Four of these upright plates stand across a 7 t rail cart, bracing the deck's overhang and serving for lifting and towing. From the cart's centreline, and below the deck's underside, each meets:
- a beam web at 853 mm, 380 mm deep, with a 20 mm flange on top reaching to 868;
- a 12 x 100 mm stringer at 1,060;
- a round lifting socket at 1,160, 80 mm across and 48 mm deep, threaded M24 right through;
- an edge channel at 1,253, 140 mm deep.

A 5 t foot may stand centred at 1,200 mm. Two lugs may carry the whole cart when it is lifted. A tow chain pulls along the track, square to the plate, with up to 5.7 kN on one lug. Yearly number: 160.

Towing decides the thickness. The chain pulls square to the plate, and I put its eye 220 mm down, 80 mm below the channel. Counting only a strip as wide as the eye's end, 140 mm, 5.7 kN x 80 mm bends a 25 mm plate at 31 MPa. By the same sum a 10 mm plate would reach 195 MPa, with hardly any reserve against S235's yield.

The other loads are then easy. The 5 t foot, 347 mm from the beam, gives 17 kNm on a depth of 349 mm, or 34 MPa. At the stringer slot 232 mm of depth remains, and the stress is about 31 MPa. Lifting gives less.

The eye is 60 mm wide for a chain, with 40 mm of steel round it. The plate is 370 mm deep at the beam and tapers outward. Slots take the stringer and the socket, and a 36 mm wide pocket under the socket leaves room for the tap. One laser cut makes the whole outline.

The part in OpenSCAD (millimetres):

```openscad
// Lifting lug.

$fn = 96;

GAUGE = 1435;
RAIL_H = 107;
RAIL_HEAD = 51;
RAIL_X = (GAUGE + RAIL_HEAD) / 2;
DECK_W = 2700;
DECK_H = 550;
PLATE = 12;  // deck, webs, end plates and side plates
DECK_Z = RAIL_H + DECK_H;
UNDER_Z = DECK_Z - PLATE;
SIDE_LIP = 25;
SIDE_X = DECK_W / 2 - SIDE_LIP - PLATE;  // inner face of a side plate
CHANNEL_H = 140;
CHANNEL_D = 60;
CHANNEL_X = SIDE_X - CHANNEL_D;
BEAM_H = 400;
BEAM_W = 250;
BEAM_BOX = 220;  // over the webs
FLANGE_T = 20;
WEB_H = BEAM_H - 2 * FLANGE_T;
WEB_BOTTOM = UNDER_Z - FLANGE_T - WEB_H;
OUTER_X = RAIL_X + BEAM_BOX / 2;
STRINGER_X = 1060;
STRINGER_H = 100;

// the eye under the deck takes a tow chain
LUG_T = 25;
LUG_EYE = 60;
LUG_R = 70;
LUG_X = 1235;
LUG_DROP = 220;

// a flush socket in each lug takes an M24 swivel hoist ring of 4 t
SLING_X = 1160;
SLING_D = 80;
SLING_L = 60;
SLING_THREAD = 24;

eps = 0.1;

// Slot cut down from the top edge, centred on x.
module top_slot(x, width, depth) {
    translate([x - width / 2, -depth])
        square([width, depth + eps]);
}

// From a beam's outer web to the side channel, slotted for the stringer.
// Origin: the cart's middle, under the deck.
module outrigger_outline(depth) {
    flange = RAIL_X + BEAM_W / 2 + 1;
    difference() {
        union() {
            polygon([
                [OUTER_X, -depth],
                [OUTER_X + 50, -depth],
                [LUG_X, -LUG_DROP - LUG_R],
                [LUG_X + LUG_R, -LUG_DROP],
                [LUG_X + LUG_R, -CHANNEL_H],
                [CHANNEL_X, -CHANNEL_H],
                [CHANNEL_X, 0],
                [flange, 0],
                [flange, -FLANGE_T - 1],
                [OUTER_X, -FLANGE_T - 1]
            ]);
            translate([LUG_X, -LUG_DROP])
                circle(r = LUG_R);
        }
        translate([LUG_X, -LUG_DROP])
            circle(d = LUG_EYE);
        top_slot(SLING_X, SLING_D + 0.5, SLING_L - PLATE);
        top_slot(SLING_X, 1.5 * SLING_THREAD, SLING_L + PLATE);  // room for the tap
        top_slot(STRINGER_X, PLATE + 0.5, STRINGER_H);
    }
}

linear_extrude(height = LUG_T, center = true)
    outrigger_outline(UNDER_Z - WEB_BOTTOM - 10);
```
